This pinion drives a robot's carriage along a hardened rack of module 4, 20° pressure angle and 39 mm width. The carriage must reach 1.25 m/s and be pushed with up to 6.5 kN. The pinion sits on the output shaft of a gearbox that turns at 300 rpm at most and bears 260 N m at its peak. That shaft is 32 mm in diameter, with a 10 mm key, and runs 36 mm from its shoulder to its end, where there is an M8 thread. The rack's near edge is level with the shoulder. It works two shifts a day, in grease and some metal dust. The shop can hob and harden, but it can't grind teeth. Forty are made a year.

Speed and force together leave one size. At 300 rpm, 1.25 m/s needs a pitch circle of at least 79.6 mm. At 260 N m, 6.5 kN allows a radius of at most 40 mm. Twenty teeth of module 4 give 80 mm, which meets both, and that many teeth are not undercut.

The face is 38 mm wide, within the rack's 39. It is also 2 mm longer than the shaft beyond the shoulder, so a washer and screw in the shaft's end pull the pinion tight and not the washer against the shaft. With the teeth right behind the shoulder, the gearbox's bearing sees a short overhang.

I choose 16MnCr5, turned, broached, hobbed and then case-hardened, since the teeth run against a hard rack. Only the bore is ground afterwards. Between keyway and tooth root 15 mm of steel remain, which helps so plain a ring to keep its shape in hardening.

The part in CadQuery (millimetres):

```python
"""Track pinion."""

import math
import cadquery as cq

# Track pinion
MODULE, TEETH, WIDTH = 4, 20, 38
BACKLASH = 0.06  # of the module, off each gear's teeth
# Planetary gearbox
SHAFT, KEY, KEY_UP = 32, 10, 3


def tooth_gap(m, z, width):
    """The gap between involute teeth of 20 degrees, from z = 0 up, centred on +x."""
    pitch_r = m * z / 2
    base_r, tip_r, root_r = pitch_r * math.cos(math.radians(20)), pitch_r + 1.1 * m, pitch_r - 1.25 * m
    roll = lambda r: math.tan(a := math.acos(min(base_r / r, 1))) - a
    half = lambda r: (math.pi / 2 + BACKLASH) / z - roll(pitch_r) + roll(r)
    foot_r = max(base_r, pitch_r - (0.75 if z < 50 else 1) * m)
    mid_r = (foot_r + tip_r) / 2
    at = lambda r, a: (r * math.cos(a), r * math.sin(a))
    root = 0.2 * m / root_r
    return (
        cq.Workplane("XY")
        .moveTo(*at(root_r, root))
        .threePointArc(at(root_r + 0.15 * m, 2.2 * root), at(foot_r, half(foot_r)))  # the fillet that the hob leaves
        .threePointArc(at(mid_r, half(mid_r)), at(tip_r, half(tip_r)))
        .lineTo(*at(tip_r, -half(tip_r)))
        .threePointArc(at(mid_r, -half(mid_r)), at(foot_r, -half(foot_r)))
        .threePointArc(at(root_r + 0.15 * m, -2.2 * root), at(root_r, -root))
        .close()
        .extrude(width)
    )


tip_d = MODULE * (TEETH + 2)

# Blank, with its corners chamfered
pinion = (
    cq.Workplane("XY")
    .circle(tip_d / 2)
    .circle(SHAFT / 2)
    .extrude(WIDTH)
    .edges("%CIRCLE")
    .chamfer(0.5)
)

# Keyway
keyway = cq.Workplane("XY").box(SHAFT / 2 + KEY_UP + 0.3, KEY, WIDTH, centered=(False, True, False))
pinion = pinion.cut(keyway)

# Teeth, one of them on +x
gap = tooth_gap(MODULE, TEETH, WIDTH).val()
gaps = (
    cq.Workplane("XY")
    .polarArray(0, 180 / TEETH, 360, TEETH)
    .eachpoint(lambda loc: gap.moved(loc))
)
pinion = pinion.cut(gaps)

result = pinion
```
